The fixed beam of a belt-driven linear axis. A carriage runs along it on grooved rollers, and the beam is held only at its ends. Sizes are from its long axis.
- Length 604 mm for the standard stroke; other strokes must be possible.
- Carries two hardened shafts, 10 mm, centred 27.5 mm to each side and 15 mm up. The rollers touch them at 30° above and below the horizontal, on the outer side.
- Roller rims pass 30.6 mm from the middle, carriage and caps 31 mm or more from it at the sides and above.
- Each end takes a block: four M6 screws on a 48 mm square, reaching 12 mm in, and two 4 mm dowels, 6 mm in, at 16.5 mm to each side and 22.5 mm down.
- Sensors clamp to both sides with M5 square nuts, 15 mm down. The blocks cover the ends.
- 3,000 N downward through the carriage, whose rollers stand 282 mm apart.
- 300 a year, indoors.

One section along the whole length, in several lengths, means an extrusion: 6063-T6, sawn to order. A 60 mm square leaves 0.6 mm to the roller rims. Resting freely on its ends, it would be bent by 266 N·m, which a hollow section carries easily, so the middle is open.

The shafts sit three quarters sunk in the sides. Their centres lie 2.5 mm inside the face, so about 60° of shaft shows above and below the horizontal. The rollers touch at 30°, and the lips still reach past the shaft's widest point and hold it. The seats are extruded open and milled, the shafts laid in from the side, and the lips rolled down on them.

The four screw ports are part of the section and only need tapping, 18 mm deep. Dowel holes are reamed in a jig. As the blocks shut the nut slots, I mill a 12 x 9 mm gap in each slot's lips at mid-length for the nuts.

The part in build123d (millimetres):

```python
"""Rail. The shafts are laid into open, milled seats, whose lips are then rolled down on them."""

import math
from build123d import *

SIDES = (-1, 1)
FROM_TOP = (Align.CENTER, Align.CENTER, Align.MAX)
DIE_R = 0.4  # least corner radius of an extrusion
REAM = 0.15  # left by the drill for the reamer
JIG_POINT, JIG_SPARE = 118, 0.1  # in a drill jig: the drill's point, and its depth past the reamer's
PITCH = {4: 0.7, 5: 0.8, 6: 1, 8: 1.25}  # ISO 261 coarse threads
SLOT_RAIL = (5.2, 3, 9, 5, 10, 0)  # M5 square nut, DIN 557
STROKE = 200
RAIL_L = STROKE + 404
RAIL = 60
RAIL_CHAMFER = 1.5
CHANNEL_TOP, CHANNEL_FLOOR, CHANNEL_DEPTH = 28, 24, 3
VOID_R, VOID_SQUARE, VOID_NOTCH = 21, 34, 2
RAIL_SCREWS, RAIL_THREAD = 48, 18  # square of the four M6 ports, and their depth
RAIL_SLOT_DROP = 15
NUT_ENTRY, NUT_ENTRY_R = 12, 2.2  # the blocks shut the slots' ends, so the nuts go in through a gap in the lips, under the carriage
SHAFT_D, SHAFT_Y, SHAFT_RISE = 10, 27.5, 15
SHAFT_GRIP = 0.04  # in the seat, whose lips are rolled down on the shaft
RAIL_PIN_D, RAIL_PIN_L, RAIL_PIN_Y, RAIL_PIN_DROP = 4, 12, 16.5, 22.5
RAIL_PIN_DEPTH = RAIL_PIN_L / 2 + 1


def grid(along, across):
    return [(i * along / 2, j * across / 2) for i in SIDES for j in SIDES]


def mirrored(half):
    """A closed outline from its half on +x."""
    return [*half, *[(-x, y) for x, y in reversed(half) if x]]


def outline(points, radius=0):
    with BuildSketch(mode=Mode.PRIVATE) as shape:
        with BuildLine():
            Polyline(points, close=True)
        make_face()
        if radius:
            fillet(shape.vertices(), radius)
    face = shape.sketch_local.face()
    return Sketch([face if face.normal_at().Z > 0 else -face])


def nut_slot(opening, lip, inside, height, depth, mouth):
    """A nut slot that opens toward +y at the origin."""
    entry = [(opening / 2 + mouth, 1), (opening / 2 + mouth, 0), (opening / 2, -mouth)] if mouth else [(opening / 2, 1)]
    return outline(mirrored([*entry, (opening / 2, -lip), (inside / 2, -lip), (inside / 2, -lip - height), (opening / 2, -lip - height), (opening / 2, -depth)]))


def sharp(sketch):
    """The corners of a sketch that aren't round yet."""
    def ways(v):
        return [e % (0 if (e @ 0 - Vector(v)).length < 1e-4 else 1) for e in sketch.edges() if not e.is_closed and min((e @ k - Vector(v)).length for k in (0, 1)) < 1e-4]
    return [v for v in sketch.vertices() if len(w := ways(v)) == 2 and w[0].cross(w[1]).length > 0.3]


def half_section(points):
    """The half section (r, z) of a round piece."""
    return Plane.XZ * outline(points)


def blind_hole(d, depth, drill=None, drilled=None, point=140):
    """The room of a tapped or reamed hole that goes down from z = 0, over its drilled hole."""
    drill = drill or d - PITCH[d]
    drilled = drilled or depth + 2 * PITCH[d]
    with BuildPart(mode=Mode.PRIVATE) as room:
        revolve(half_section([(0, 0), (d / 2, 0), (d / 2, -depth), (drill / 2, -depth), (drill / 2, -drilled), (0, -drilled - drill / 2 / math.tan(math.radians(point / 2)))]), Axis.Z)
    return room.part


def pin_hole(d, depth, point=140, spare=1):
    """The room of a reamed dowel hole with its lead-in."""
    with BuildPart(mode=Mode.PRIVATE) as room:
        add(blind_hole(d, depth, d - REAM, depth + spare, point))
        Cone(d / 2, d / 2 + 0.3, 0.3, align=FROM_TOP)
    return room.part


def facing(at, normal):
    return Plane(origin=at, z_dir=normal).location


def rail_section():
    half, corner = RAIL / 2, VOID_SQUARE / 2
    with BuildSketch() as section:
        Rectangle(RAIL, RAIL)
        chamfer(section.vertices(), RAIL_CHAMFER)
        channel = outline(mirrored([(CHANNEL_TOP / 2, half), (CHANNEL_FLOOR / 2, half - CHANNEL_DEPTH)]))
        add([channel, Rot(Z=180) * channel], mode=Mode.SUBTRACT)
        Circle(VOID_R, mode=Mode.SUBTRACT)
        Rectangle(2 * corner, 2 * corner, mode=Mode.SUBTRACT)
        add(outline(mirrored([(0, VOID_R + VOID_NOTCH), (VOID_R + VOID_NOTCH, 0), (0, -VOID_R - VOID_NOTCH)])) & Rectangle(RAIL, 4 * VOID_NOTCH, mode=Mode.PRIVATE), mode=Mode.SUBTRACT)
        for side in SIDES:
            with Locations((side * SHAFT_Y, SHAFT_RISE)):
                Circle((SHAFT_D - SHAFT_GRIP) / 2, mode=Mode.SUBTRACT)
            add(Pos(side * half, -RAIL_SLOT_DROP) * Rot(Z=-90 * side) * nut_slot(*SLOT_RAIL), mode=Mode.SUBTRACT)
        fillet(sharp(section.sketch), DIE_R)
        with Locations(grid(RAIL_SCREWS, RAIL_SCREWS)):
            Circle((6 - PITCH[6]) / 2, mode=Mode.SUBTRACT)
    return section.sketch


section = rail_section()

with BuildPart() as rail:
    extrude(Plane.YZ * section, RAIL_L / 2, both=True)
    for end in SIDES:
        with Locations([facing((end * RAIL_L / 2, y, z), (end, 0, 0)) for y, z in grid(RAIL_SCREWS, RAIL_SCREWS)]):
            Cylinder(3, RAIL_THREAD, align=FROM_TOP, mode=Mode.SUBTRACT)
        with Locations([facing((end * RAIL_L / 2, side * RAIL_PIN_Y, -RAIL_PIN_DROP), (end, 0, 0)) for side in SIDES]):
            add(pin_hole(RAIL_PIN_D, RAIL_PIN_DEPTH, JIG_POINT, JIG_SPARE), mode=Mode.SUBTRACT)
    for side in SIDES:
        with BuildSketch(Plane((0, side * RAIL / 2, -RAIL_SLOT_DROP), (1, 0, 0), (0, side, 0))):
            RectangleRounded(NUT_ENTRY, SLOT_RAIL[2], NUT_ENTRY_R)
        extrude(amount=-SLOT_RAIL[1] - 1, mode=Mode.SUBTRACT)

result = rail.part
```
